A robotic fish's tail has cross-frames on two springy rods. Each frame is split in the middle plane; design the half for one station, so that one shape serves both sides. Twenty a year, for use under water.

Datum: the station on the centre line, x forward, y outward, z up.

- Rods: at z = ±57.2. Each carries a fitting with a flat tang, 8 mm wide and 5 mm thick, that points to the centre line and ends 23 mm from the rod. It has an M3 hole 17 mm from the rod. The fitting's round neck ends 11 mm from the rod.
- Skin: 0.5 mm cloth in the middle plane. The panel ahead has M3 holes at x = 12, z = ±40.2. The panel behind has 8 mm tabs at z = ±27.2, reaching x = -0.5.
- Tendon: 0.6 mm, through y = 37, z = 0. It comes from y = 46, 46 mm ahead, and goes to y = 15, 63 mm behind, pulling up to 28 N.

The tendon changes direction here by about 8°, so with the tail straight it presses the guide inward with 28 × 2 sin 4° = 4 N. The arm is mostly squeezed, not bent. That allows a PETG print with the clamping face on the bed, though the layers then lie across the arm.

The arm is 7 mm thick and tapers from 26 mm high at the spine to 14 mm at the guide. The 2 mm guide hole has flared mouths, as the line enters and leaves at a slant.

The spine is 7 mm wide and ends 5 mm from the middle plane. Pockets at both ends, 2.5 mm deep from that plane, take half of each tang, so the bolted pair holds the fittings square. Ears at x = 12 carry a second bolt through the skin ahead, and the spine pinches the tabs of the skin behind. The clamping face stands back 0.25 mm for the cloth.

Everything is symmetrical about the centre line, so the same piece turned over is the other half.

CAD program (OpenSCAD, mm):

```openscad
// Second support, drawn lying on its side: X forward, Y up (the brief's z), Z outward from the middle plane (the brief's y).

$fn = 96;
eps = 0.01;

CLEAR_M3 = 3.4;  // clearance hole, ISO 273 medium
CLOTH = 0.5;
GUIDE_D = 2;
GUIDE_MOUTH = 1;
SUPPORT_XS = [-56, -102, -165, -257];
ARM_YS = [46, 37, 28, 28];
GUIDES = [[0, 46], [0, 37], [1, 15], [-1, 28]];  // lift and arm of each support's guide; the tendons cross between the last two, 2 mm apart
FRONT_ROD = [[0, 73], [SUPPORT_XS[2], 47.5]];  // two points on the upper rod's axis
NECK_LOW = 11;
TANG_W = 8;
TANG_T = 5;
TANG_LOW = 23;
TANG_BOLT = 17;
SPINE_W = 7;
HALF_T = 5;
HEAD_REAR = 5.5;
EAR_X = 12;
EAR_R = 6;
EAR_GUSSET = 36;
ARM_ROOT = 13;
ARM_R = 7;

// Height of the upper rod's axis at x.
function height(rod, x) =
    rod[0][1] + (rod[1][1] - rod[0][1]) * (x - rod[0][0]) / (rod[1][0] - rod[0][0]);

n = 1;

rod = height(FRONT_ROD, SUPPORT_XS[n]);
reach = ARM_YS[n];
lift = GUIDES[n][0];
arm = GUIDES[n][1];
inner = CLOTH / 2;
ear = [EAR_X, rod - TANG_BOLT];

module both_ways() {
    for (way = [0, 1])
        mirror([0, way, 0]) children();
}

module spine() {
    translate([0, 0, inner])
        linear_extrude(HALF_T - inner)
            both_ways() {
                polygon([
                    [-SPINE_W / 2, -eps],
                    [SPINE_W / 2, -eps],
                    [SPINE_W / 2, rod - EAR_GUSSET],
                    ear + EAR_R * [cos(-45), sin(-45)],
                    [EAR_X, rod - NECK_LOW],
                    [-HEAD_REAR, rod - NECK_LOW],
                    [-HEAD_REAR, rod - TANG_LOW - 1],
                    [-SPINE_W / 2, rod - TANG_LOW - 5]
                ]);
                translate(ear) circle(EAR_R);
            }
}

module guide_arm() {
    rotate([90, 0, 90])
        linear_extrude(SPINE_W, center = true) {
            // the root reaches down into the spine
            polygon([
                [-ARM_ROOT, HALF_T - 1],
                [ARM_ROOT, HALF_T - 1],
                [ARM_ROOT, HALF_T],
                [ARM_R, reach],
                [-ARM_R, reach],
                [-ARM_ROOT, HALF_T]
            ]);
            translate([0, reach]) circle(ARM_R);
        }
}

// A hole along z, centred, with a lead-in at both ends.
module bore(d, length, mouth) {
    r = d / 2;
    end = length / 2;
    rotate_extrude()
        polygon([
            [0, -end - eps],
            [r + mouth + eps, -end - eps],
            [r, -end + mouth],
            [r, end - mouth],
            [r + mouth + eps, end + eps],
            [0, end + eps]
        ]);
}

difference() {
    union() {
        spine();
        guide_arm();
    }

    both_ways() {
        // tang pocket
        translate([-TANG_W / 2 - 0.2, rod - TANG_LOW - 0.3, 0])
            cube([TANG_W + 0.4, TANG_LOW + 0.3, TANG_T / 2]);

        // support bolts
        for (x = [0, EAR_X])
            translate([x, rod - TANG_BOLT, 0])
                cylinder(d = CLEAR_M3, h = HALF_T + eps);
    }

    // tendon guide
    translate([0, lift, arm])
        rotate([0, 90, 0])
            bore(GUIDE_D, SPINE_W, GUIDE_MOUTH);
}
```
